Design the bolt that holds a 1.93 kg battery in a drone. The battery slides in along a tray from the tail, must push the bolt down as it comes, and is then held from behind. To release it, a thumb presses the bolt down, and two foam pads ahead of the battery, which it squeezes by 2 mm, push it out onto the bolt.

Datum: the tray's floor, at the bolt's middle. The battery's rear face stops 5 mm ahead of it. Below the 3 mm floor a guide of 14.3 x 10.3 mm, the long side across, with 2.1 mm corner radii, runs from 3 to 18 mm deep. A fixed 3 mm pin crosses it sideways, its axis 14.5 mm down. The pin carries a spring of 5 mm outside diameter, 13 mm long at rest, and has to limit the bolt both ways. The spring gives 3.4 N at rest and 8.3 N after 6.5 mm.

At 10 g the battery pushes with 190 N. It must work dry, with grit about. Quantity: 300 a year.

The bolt has to slide dry on aluminium and let the battery's case slide over it, which acetal does without grease. At 300 a year it is milled from bar.

The body is 14 x 10 mm, 0.3 mm smaller than the guide each way. Its 1.5 mm chamfers clear the guide's rounded corners by 0.1 mm when it is centred. It stands 6 mm above the floor. The face toward the battery is upright, so a push doesn't drive the bolt down. The tail side is a 35° ramp, over which the battery rides in and on which the thumb presses.

A slot 3.4 mm wide and 9.5 mm long gives the 3 mm pin 6.5 mm of travel. That takes the tip 0.5 mm below the floor and keeps the bolt captive. A 5.4 mm bore from below houses the spring and ends level with the floor, under the ramp.

The 190 N act about 7.8 mm above the guide's supporting edge and bend the bolt at some 7 MPa, far below what acetal stands.

The model, in FreeCAD:

```python
"""Latch."""

import math
import FreeCAD as App
import Part
from FreeCAD import Vector

TRAY_T = 3
LATCH_W = 14
LATCH_T = 10
LATCH_BEVEL = 1.5
LATCH_UP, LATCH_TRAVEL, LATCH_RAMP = 6, 6.5, 35  # the pack rides in over the ramp; a thumb presses the bolt down, and the pads push the pack out onto it
LATCH_SPRING = (5, 0.5, 13)
SPRING_HOLE = 5.4
LATCH_PIN = 3
LATCH_SLOT = 3.4
BLOCK_H = 15
LATCH_PIN_Z = -LATCH_SPRING[2] - LATCH_PIN / 2  # from the tray's floor


def latch_section():
    x, y, b = LATCH_W / 2, LATCH_T / 2, LATCH_BEVEL
    points = [(x, b - y), (x, y - b), (x - b, y), (b - x, y), (-x, y - b), (-x, b - y), (b - x, -y), (x - b, -y)]
    points = [Vector(px, py, LATCH_UP) for px, py in points]
    return Part.Face(Part.makePolygon(points + points[:1]))


def latch_side():
    """The bolt from the side, in (y, z) from its middle at the tray's floor."""
    half, foot = LATCH_T / 2, -TRAY_T - BLOCK_H
    points = [(-half, foot), (half, foot), (half, 0), (half - LATCH_UP / math.tan(math.radians(LATCH_RAMP)), LATCH_UP), (-half, LATCH_UP)]
    points = [Vector(-LATCH_W, y, z) for y, z in points]
    return Part.Face(Part.makePolygon(points + points[:1]))


def latch_slot():
    x, r = -LATCH_W, LATCH_SLOT / 2
    middle = LATCH_PIN_Z + LATCH_TRAVEL / 2
    reach = (LATCH_TRAVEL + LATCH_PIN) / 2
    low, high = middle - reach + r, middle + reach - r
    return Part.Face(Part.Wire([
        Part.LineSegment(Vector(x, r, low), Vector(x, r, high)).toShape(),
        Part.Arc(Vector(x, r, high), Vector(x, 0, high + r), Vector(x, -r, high)).toShape(),
        Part.LineSegment(Vector(x, -r, high), Vector(x, -r, low)).toShape(),
        Part.Arc(Vector(x, -r, low), Vector(x, 0, low - r), Vector(x, r, low)).toShape(),
    ]))


across = Vector(2 * LATCH_W, 0, 0)
latch = latch_section().extrude(Vector(0, 0, -LATCH_UP - TRAY_T - BLOCK_H))
latch = latch.common(latch_side().extrude(across))
latch = latch.cut(latch_slot().extrude(across))
latch = latch.cut(Part.makeCylinder(SPRING_HOLE / 2, TRAY_T + BLOCK_H, Vector(0, 0, -TRAY_T - BLOCK_H)))

result = latch.removeSplitter()
Part.show(result)
```
